The lower of two bonded layers that float an underwater vehicle. Datum: mid-length on the centreline, at the layer's underside; x aft, mm.

- At least 80 N of net lift in fresh water, centred 45 to 70 ahead of the datum.
- The upper layer is bonded on at a height of 47.
- Side plates stand at y = ±265. Hands reach in through them at x = −352 to −250 and 224 to 344, and need 40 of depth.
- Thruster nozzles, 96 across, pass through at (−12, ±215).
- A 200 square round (−12, 0) stays open for the lifting shackle.
- Camera and switch fill 100 of width on the centreline, from the bow to x = −211.
- Trim cups, 50 across, stand at (−370, ±238) and (365, ±238).
- Lamps at y = ±86 reach up from below, ahead of x = −388.
- Depth 100 m. 5 a year.

At 100 m the water presses with 10 bar, so soft foams are out. I use rigid closed-cell PVC foam of 0.15 g/cm³, routed from sheet and painted. Its loss of volume under pressure is to be tested.

The layer is 47 mm thick and runs from x = −384, just behind the lamps, to 390. The openings follow the neighbours: 100 mm pockets for the nozzles, a 200 mm square well, a 104 mm channel at the bow and 62 mm slots round the cups. The sides step in to y = ±220 at the handles, which gives hands 45 mm. At the bow the step runs to x = −248, 2 mm past the hand hole. If it ended at x = −258, the last 8 mm of the hole would have only 1 mm of depth instead of 40. The longer step costs less than 0.5 N of lift and moves its centre by less than 1 mm.

About 0.233 m² is left, or 11 litres. Less the foam's own weight, that lifts 11 x 0.85 x 9.81 = 92 N.

With a full stern the lift would be centred about 18 mm aft of the datum. So I cut the stern away from x = 175 over a width of 310 mm, which moves it to about 57 mm ahead.

The part in FreeCAD (millimetres):

```python
"""Lower float."""

import FreeCAD as App
import Part
from FreeCAD import Vector

SIDES = (-1, 1)
LENGTH = 900
WIDTH = 560
PLATE_T = 15
INSIDE = WIDTH / 2 - PLATE_T
CENTRE_X = -12  # of well, lifting pin and heave thrusters
FLOAT_SEAM = 399
FLOAT_BOTTOM = 352
FLOAT_STERN = 390
FLOAT_Y = INSIDE - 1
FLOAT_CORNER = 5.5
WELL = 200
POCKET_D = 100
NOTCH_Y = 220
RECESS_X = (-350, -210)
STERN_NOTCH_R = 14
LOWER_BOW, LOWER_NOTCH_X = -384, (-248, 165)  # the notches reach past the hand holes, which end at x = -250 and start at 224
STERN_ROOM_X, STERN_ROOM_W = 175, 310  # the lower layer is cut back here for level trim
CHANNEL_W = 104
CUP_X = (-370, 365)
CUP_Y = 238
CUP_D = 50
PAD_X = 50
HEAVE_Y = INSIDE - PAD_X

THICKNESS = FLOAT_SEAM - FLOAT_BOTTOM
OVERCUT = 1  # of the cutters, above and below the layer


def area(xs, ys, radius):
    """Cutter with a rectangular plan and rounded upright edges."""
    box = Part.makeBox(abs(xs[1] - xs[0]), abs(ys[1] - ys[0]), THICKNESS + 2 * OVERCUT,
                       Vector(min(xs), min(ys), -OVERCUT))
    upright = [e for e in box.Edges if e.BoundBox.ZLength > THICKNESS]
    return box.makeFillet(radius, upright)


def slot(start, end, radius):
    """Cutter with a slot as its plan, between the centres of its two ends."""
    a, b = Vector(*start, -OVERCUT), Vector(*end, -OVERCUT)
    along = (b - a).normalize() * radius
    across = Vector(-along.y, along.x, 0)
    wire = Part.Wire([
        Part.Arc(a + across, a - along, a - across).toShape(),
        Part.LineSegment(a - across, b - across).toShape(),
        Part.Arc(b - across, b + along, b + across).toShape(),
        Part.LineSegment(b + across, a + across).toShape(),
    ])
    return Part.Face(wire).extrude(Vector(0, 0, THICKNESS + 2 * OVERCUT))


layer = Part.makeBox(FLOAT_STERN - LOWER_BOW, 2 * FLOAT_Y, THICKNESS, Vector(LOWER_BOW, -FLOAT_Y, 0))

cutters = []
for s in SIDES:
    # the notches in the sides run from the two x of LOWER_NOTCH_X to the ends
    for notch, end, cup in zip(LOWER_NOTCH_X, (-LENGTH / 2, LENGTH / 2), CUP_X):
        cutters.append(area((notch, end), (s * NOTCH_Y, s * WIDTH), FLOAT_CORNER))
        cutters.append(slot((cup, s * CUP_Y), (end, s * CUP_Y), (CUP_D + 12) / 2))
    cutters.append(slot((CENTRE_X, s * HEAVE_Y), (CENTRE_X, s * (HEAVE_Y + POCKET_D)), POCKET_D / 2))
cutters.append(area((CENTRE_X - WELL / 2, CENTRE_X + WELL / 2), (-WELL / 2, WELL / 2), FLOAT_CORNER))
cutters.append(area((STERN_ROOM_X, LENGTH / 2), (-STERN_ROOM_W / 2, STERN_ROOM_W / 2), STERN_NOTCH_R))
cutters.append(area((-LENGTH / 2, RECESS_X[1]), (-CHANNEL_W / 2, CHANNEL_W / 2), FLOAT_CORNER))

for cutter in cutters:
    layer = layer.cut(cutter)

result = layer.removeSplitter()
Part.show(result)
```
